- Middle layer of a micro servo's case, 22 × 8.5 mm with round ends. It carries gears, motor, sensor and mounting. 10,000 a year.
- Datum: top joint z = 0, bottom joint −4.5. Axes at x: output −6.75, slow arbor −1.95, fast arbor 2.55, motor 6.9.
- Wheels: 7.23 across down to z −1.25 (slow), 7.23 down to −0.6 and 6.93 down to −1.9 (fast), 7.53 down to 1.3 (output).
- Pressed in, top faces: flanged bush 2.4 (flange 3.2 × 0.3) at −1.4; bush 1.8 × 1.7 at −1.28; jewel 2 × 1.1 at −1.93.
- From below: motor 6 across, face at −2.4, bonded; potentiometer 6.7 wide, top at −2.6; board's back at −4.1, M1 screw at x 0.3.
- Stop pin 1 mm at radius 2.25, tip at −0.4, stopped 75° either side of −x, 96 N.
- Covers: 7.7 wide inside; M1 screws at (±10.6, ±3.35) above, (3.1, ±3.05) below.
- Wing screws 25.5 apart; in each tab one hole of 1.5 on the centre line and two of 1.2, 5.8 apart.

Three lower bearings and the motor must agree in position, so one stiff piece holds them all: 6061-T6, milled from both sides and tapped. The gear room is 7.7 mm wide, which leaves 0.4 mm walls. Its deck is at −1.4 and a well goes down to −2.05, each 0.15 mm under its wheel.

Seats are 0.02 mm under bush and jewel size and end in a shoulder. The motor's seat is 6.05 mm for the bond, and a 4.5 mm hole passes its pinion.

A collar at the output end stands 1.1 mm up and holds the stop groove, 1.2 mm wide with solid ends. Its floor is 0.15 mm under the pin, so the pin can't work out. Against the pin's 1.5 mm of contact, 96 N is 64 MPa, which the aluminium takes. Collar, rim and lower lip are 7.66 mm wide and centre both covers with 0.02 mm a side.

The tabs are 28 mm over all and 1 mm thick, enough for four turns of M1 thread.

The model, in CadQuery:

```python
"""Middle case."""

import math
import cadquery as cq

LENGTH = 22
WIDTH = 8.5
END_X = (LENGTH - WIDTH) / 2  # centres of the round ends
TOP_H = 5.6
MIDDLE_H = 4.5
WALL = 0.4
ROOM_W = WIDTH - 2 * WALL
CORNER_R = 1.05  # inside corners, for a 2 mm cutter
LEAD_IN = 0.2
PILOT_W = ROOM_W - 0.04  # collar, rim and lip of the middle case locate the other two layers
PILOT_LEAD_IN = 0.3
RIM_H = 1.5  # it enters the top case before the pivots do
RIM_T = 0.8
RIM_ANGLE = 160
LIP_H = 0.5
LIP_END_X = 0.9
TAB_SPAN = 28
TAB_T = 1
TAB_R = 1.5
TAB_PITCH = 25.5
TAB_HOLE = 1.5
TAB_SIDE_HOLE = 1.2
TAB_SIDE_PITCH = 5.8
EAR_R = 0.9
SCREW_D = 1
TOP_SCREW_X = 10.6
TOP_SCREW_Y = WIDTH / 2 - EAR_R
TOP_SCREWS = [(sx * TOP_SCREW_X, sy * TOP_SCREW_Y) for sx in (-1, 1) for sy in (-1, 1)]
BOTTOM_SCREWS = [(3.1, sy * 3.05) for sy in (-1, 1)]
BOARD_SCREW_X = 0.3
MODULE = 0.3
STAGES = [(7, 22), (7, 23), (7, 23), (7, 23), (8, 24)]  # pinion and wheel teeth, from the motor on
TIGHT = 0.02  # interference of the thin wheels, jewels and bushes
FACES = [0.4, 0.4, 0.5, 0.9, 1.9]  # wheel widths, from the motor on
WHEEL_GAP = 0.25  # outlasts the end play and tilt of two gears
FLOOR_GAP = 0.15
GEAR_PLAY = 0.03  # at each thrust face on an arbor
CENTRES = [MODULE * (pinion + wheel) / 2 for pinion, wheel in STAGES]
OUTPUT_X = -END_X
SLOW_X = OUTPUT_X + CENTRES[4]  # arbor of gear 4, on whose shank gear 2 runs
FAST_X = SLOW_X + CENTRES[3]  # arbor of gear 3, on whose shank gear 1 runs
MOTOR_X = FAST_X + CENTRES[0]
BEARING_W = 2
BEARING_LIP = 0.3
HUB_H = 0.1
BEARING_TOP_Z = TOP_H - BEARING_LIP
BEARING_Z = BEARING_TOP_Z - BEARING_W
HOLLOW_R = 2.1
OUTPUT_WHEEL_TOP = BEARING_Z - HUB_H
WHEEL_Z = [OUTPUT_WHEEL_TOP - sum(FACES[k:]) - WHEEL_GAP * (4 - k) for k in range(5)]
DECK_Z = WHEEL_Z[1] - FLOOR_GAP
WELL_Z = WHEEL_Z[0] - FLOOR_GAP  # floor under the first wheel
WELL_W = 7.4
WELL_END_X = SLOW_X - 1.2
STOP_ANGLE = 75  # each way
STOP_PIN_D = 1
STOP_PIN_L = 3
STOP_PIN_DEPTH = 1.3
STOP_PIN_R = 2.25  # from the output axis
STOP_PIN_Z = WHEEL_Z[4] + STOP_PIN_DEPTH - STOP_PIN_L
GROOVE_W = 1.2
GROOVE_Z = STOP_PIN_Z - FLOOR_GAP  # its floor keeps the pin from working out
COLLAR_Z = WHEEL_Z[4] - 0.2
COLLAR_BORE = 3.6
PIVOT_BUSH_D = 1.8
PIVOT_BUSH_SEAT_D = PIVOT_BUSH_D - TIGHT
PIVOT_BUSH_L = 1.7
LOWER_BUSH_Z = WHEEL_Z[1] - GEAR_PLAY  # the faces toward the gears
JEWEL_D = 2
JEWEL_SEAT_D = JEWEL_D - TIGHT
JEWEL_H = 1.1
LOWER_JEWEL_Z = WHEEL_Z[0] - GEAR_PLAY
BUSH_D = 2.4  # turned and greased: its wall is too thin to sinter
BUSH_SEAT_D = BUSH_D - TIGHT
BUSH_L = 1.5
BUSH_FLANGE_T = 0.3
BUSH_SPIGOT = 0.35  # below the deck
BUSH_Z = DECK_Z - BUSH_L
FLANGE_Z = DECK_Z - BUSH_FLANGE_T
POT_ROOM_Z = BUSH_Z + BUSH_SPIGOT
MOTOR_Z = WELL_Z - 0.35  # its front face
MOTOR_SEAT_D = 6.05  # bonded
PINION_HOLE = 4.5
POT_W = 6.7
POT_H = 1.5
POT_BOND = 0.05
POT_Z = POT_ROOM_Z - POT_BOND  # its top face, under the deck
BOARD_W = 6.7
BOARD_Z = POT_Z - POT_H  # its back, against the potentiometer; the parts face down
BOARD_TONGUE_W = 4.2
BOARD_PLAY = 0.1
BOARD_ROOM_X = 2.1
BOARD_ROOM_Z = BOARD_Z + 0.7  # over the vias, and over the wires' tails, which are clipped to 0.3 before the board goes in
LEDGE_X = (BOARD_SCREW_X - 1, BOARD_SCREW_X + 1)  # the board's free end is screwed to a ledge across the middle case


def level(z):
    return cq.Workplane("XY", origin=(0, 0, z))


def d_shape(z, width, end_x, corner_r, centre_x=OUTPUT_X):
    """Round about centre_x, square at end_x."""
    half = width / 2
    side = math.copysign(1, end_x - centre_x)
    return (
        level(z)
        .moveTo(centre_x, half)
        .threePointArc((centre_x - side * half, 0), (centre_x, -half))
        .lineTo(end_x - side * corner_r, -half)
        .tangentArcPoint((end_x, corner_r - half), relative=False)
        .lineTo(end_x, half - corner_r)
        .tangentArcPoint((end_x - side * corner_r, half), relative=False)
        .close()
    )


def arc_slot(z, centre_x, radius, middle, reach, width):
    """Round-ended slot along an arc, reaching as far each way from its middle angle."""

    def at(r, angle):
        a = math.radians(angle)
        return (centre_x + r * math.cos(a), r * math.sin(a))

    inner, outer = radius - width / 2, radius + width / 2
    start, end = middle - reach, middle + reach
    return (
        level(z)
        .moveTo(*at(outer, start))
        .threePointArc(at(outer, middle), at(outer, end))
        .tangentArcPoint(at(inner, end), relative=False)
        .threePointArc(at(inner, middle), at(inner, start))
        .tangentArcPoint(at(outer, start), relative=False)
        .close()
    )


def groove_outline():
    """The stop pin's way; its round ends meet the pin at the stop angle."""
    reach = STOP_ANGLE - math.degrees((GROOVE_W - STOP_PIN_D) / 2 / STOP_PIN_R)
    return arc_slot(GROOVE_Z, OUTPUT_X, STOP_PIN_R, 180, reach, GROOVE_W)


lip_z = -MIDDLE_H - LIP_H
tabs = level(0).rect(TAB_SPAN, WIDTH).extrude(-TAB_T).edges("|Z").fillet(TAB_R)
collar = (
    level(0)
    .center(OUTPUT_X, 0)
    .circle(PILOT_W / 2)
    .extrude(COLLAR_Z)
    .faces(">Z")
    .edges()
    .chamfer(PILOT_LEAD_IN)
)
rim = (
    arc_slot(0, END_X, (PILOT_W - RIM_T) / 2, 0, RIM_ANGLE / 2, RIM_T)
    .extrude(RIM_H)
    .faces(">Z")
    .edges()
    .chamfer(PILOT_LEAD_IN)
)
lip = (
    d_shape(lip_z, PILOT_W, LIP_END_X, PILOT_LEAD_IN)
    .extrude(LIP_H)
    .faces("<Z")
    .edges()
    .chamfer(LEAD_IN)
)
case = (
    cq.Workplane("XY")
    .slot2D(LENGTH, WIDTH)
    .extrude(-MIDDLE_H)
    .union(tabs)
    .union(collar)
    .union(rim)
    .union(lip)
)

# gear side
gear_room = (
    level(DECK_Z)
    .center((SLOW_X + FAST_X) / 2, 0)
    .slot2D(FAST_X - SLOW_X + ROOM_W, ROOM_W)
    .extrude(COLLAR_Z - DECK_Z)
)
well = d_shape(WELL_Z, WELL_W, WELL_END_X, HOLLOW_R, FAST_X).extrude(COLLAR_Z - WELL_Z)
groove = groove_outline().extrude(COLLAR_Z - GROOVE_Z)
case = case.cut(gear_room).cut(well).cut(groove)
for x, diameter, floor_z in (
    (OUTPUT_X, COLLAR_BORE, FLANGE_Z),
    (SLOW_X, PIVOT_BUSH_SEAT_D, LOWER_BUSH_Z - PIVOT_BUSH_L),
    (FAST_X, JEWEL_SEAT_D, LOWER_JEWEL_Z - JEWEL_H),
):
    case = case.cut(level(floor_z).center(x, 0).circle(diameter / 2).extrude(COLLAR_Z - floor_z))

# sensor and motor side
# rooms of the board, of its vias and of the potentiometer
for end_x, ceiling_z in (
    (BOARD_ROOM_X, BOARD_Z),
    (LEDGE_X[0], BOARD_ROOM_Z),
    (OUTPUT_X + POT_W / 2 + BOARD_PLAY, POT_ROOM_Z),
):
    case = case.cut(d_shape(lip_z, BOARD_W + 2 * BOARD_PLAY, end_x, CORNER_R).extrude(ceiling_z - lip_z))
# way for the board's tongue and the wires, as far as the motor
channel = (
    level(lip_z)
    .center((LEDGE_X[1] + MOTOR_X) / 2, 0)
    .rect(MOTOR_X - LEDGE_X[1], BOARD_TONGUE_W + 2 * BOARD_PLAY)
    .extrude(BOARD_ROOM_Z - lip_z)
    .edges("|Z")
    .fillet(CORNER_R)
)
motor_seat = level(MOTOR_Z).center(MOTOR_X, 0).circle(MOTOR_SEAT_D / 2).extrude(-MIDDLE_H)
motor_lead_in = cq.Solid.makeCone(
    MOTOR_SEAT_D / 2 + PILOT_LEAD_IN,
    MOTOR_SEAT_D / 2,
    PILOT_LEAD_IN,
    pnt=cq.Vector(MOTOR_X, 0, -MIDDLE_H),
)
case = case.cut(channel).cut(motor_seat).cut(motor_lead_in)
for x, diameter in ((OUTPUT_X, BUSH_SEAT_D), (MOTOR_X, PINION_HOLE), (BOARD_SCREW_X, SCREW_D)):
    case = case.pushPoints([(x, 0)]).hole(diameter, MIDDLE_H)
case = case.edges(cq.selectors.NearestToPointSelector((FAST_X, 0, WELL_Z))).chamfer(LEAD_IN)
case = case.pushPoints(TOP_SCREWS).hole(SCREW_D, TAB_T)
case = case.pushPoints(BOTTOM_SCREWS).hole(SCREW_D, MIDDLE_H)
case = case.pushPoints([(-TAB_PITCH / 2, 0), (TAB_PITCH / 2, 0)]).hole(TAB_HOLE, TAB_T)
case = case.pushPoints(
    [(sx * TAB_PITCH / 2, sy * TAB_SIDE_PITCH / 2) for sx in (-1, 1) for sy in (-1, 1)]
).hole(TAB_SIDE_HOLE, TAB_T)

result = case
```
